- Two of these sides hang a drone's camera and its roll servo from a damped plate above.
- Datum: the camera's roll axis; y forward, z up. The sides stand 20.4 mm apart.
- Above, a neck takes M3 bolts across both sides at z = 81, y = 1.5 and 14.5. The plate's underside is at z = 89.
- Behind, blocks that hold the servo take M3 bolts at y = -68 and -80, z = 20 and -40.
- The tilting camera sweeps up to z = 70 at y = 20 and z = 62 at y = 0. Its yoke reaches back to y = -35.
- Load: about 0.8 kg at 2.3 g, shared by two sides, with the camera some 90 mm ahead of the servo.
- Outdoors to 40 °C. 50 a year.

The side has to reach from the neck, back over the camera and down behind it, so it becomes a flat bow 3 mm thick. Its inner edge lies at about z = 68 over y = 0 and rises to 73 at the front, which clears the camera. The rear leg stays behind y = -55.

Stress is low. At the slimmest window the bow is 15 mm deep with a 7 mm opening, and a moment of about 250 N mm over 100 mm³ gives 2.5 MPa. That allows five round-ended windows, which save mass.

A flat shape suits filament printing: laid on the bed, every layer follows the bow, so bending never pulls layers apart. PETG is cheap and tough, and stays firm well above 40 °C. The six bolt holes are 3.4 mm. Since the side is flat and plain, the same print serves left and right.

The model, in build123d:

```python
"""Bracket side, drawn flat with the roll axis along X: X here is the brief's y, Y is its z, and the thickness runs along Z."""

from build123d import *

SIDES = (1, -1)
CLEAR = {1.6: 1.8, 2: 2.4, 2.2: 2.5, 2.5: 2.9, 3: 3.4, 4: 4.5, 5: 5.5, 6: 6.6}
PAYLOAD_Y = 8
MOUNT_T = 3
NECK_BOLT_Y = 6.5
NECK_BOLT_DROP = 8
ROLL_DROP = 89
SIDE_OUTLINE = [(20, 88.5, 2), (-5, 88.5, 2), (-8, 80, 6), (-61, 72, 30), (-88, 40, 30), (-88, -44, 2), (-55, -44, 4), (-55, 34, 22), (-36, 60, 18), (20, 73, 6)]
SIDE_WINDOWS = [((-72, -24), (-72, -14), 13), ((-72, 2), (-72, 7), 13), ((-72, 34), (-67, 45), 11), ((-56, 57), (-47, 63), 9), ((-33, 68), (-22, 71), 7)]
SERVO_SIZE = (20, 37, 40)
SERVO_SHAFT = 10
SERVO_TAB_Y = -61
BLOCK_BOLT_YS = (-7, -19)
BLOCK_BOLT_Z = 9.7
BLOCK_PLAY = 0.3


def outline(points, plane=Plane.XY):
    """A closed outline through (u, v) or (u, v, corner radius)."""
    with BuildSketch(plane) as sketch:
        Polygon(*[p[:2] for p in points], align=None)
        for u, v, radius in (p for p in points if len(p) > 2 and p[2]):
            fillet(sketch.vertices().sort_by_distance((u, v, 0))[0], radius)
    face = sketch.sketch.face()
    return face if face.normal_at().dot(plane.z_dir) > 0 else -face


BLOCK_ZS = {1: SERVO_SHAFT + BLOCK_PLAY, -1: SERVO_SHAFT - SERVO_SIZE[2] - BLOCK_PLAY}
SIDE_BOLTS = [*[(SERVO_TAB_Y + y, BLOCK_ZS[s] + s * BLOCK_BOLT_Z) for s in SIDES for y in BLOCK_BOLT_YS], *[(PAYLOAD_Y + s * NECK_BOLT_Y, ROLL_DROP - NECK_BOLT_DROP) for s in SIDES]]

with BuildPart() as side:
    with BuildSketch():
        add(outline(SIDE_OUTLINE))
        for a, b, width in SIDE_WINDOWS:
            SlotCenterPoint(((a[0] + b[0]) / 2, (a[1] + b[1]) / 2), b, width, mode=Mode.SUBTRACT)
        with Locations(*SIDE_BOLTS):
            Circle(CLEAR[3] / 2, mode=Mode.SUBTRACT)
    extrude(amount=MOUNT_T)

result = side.part
```
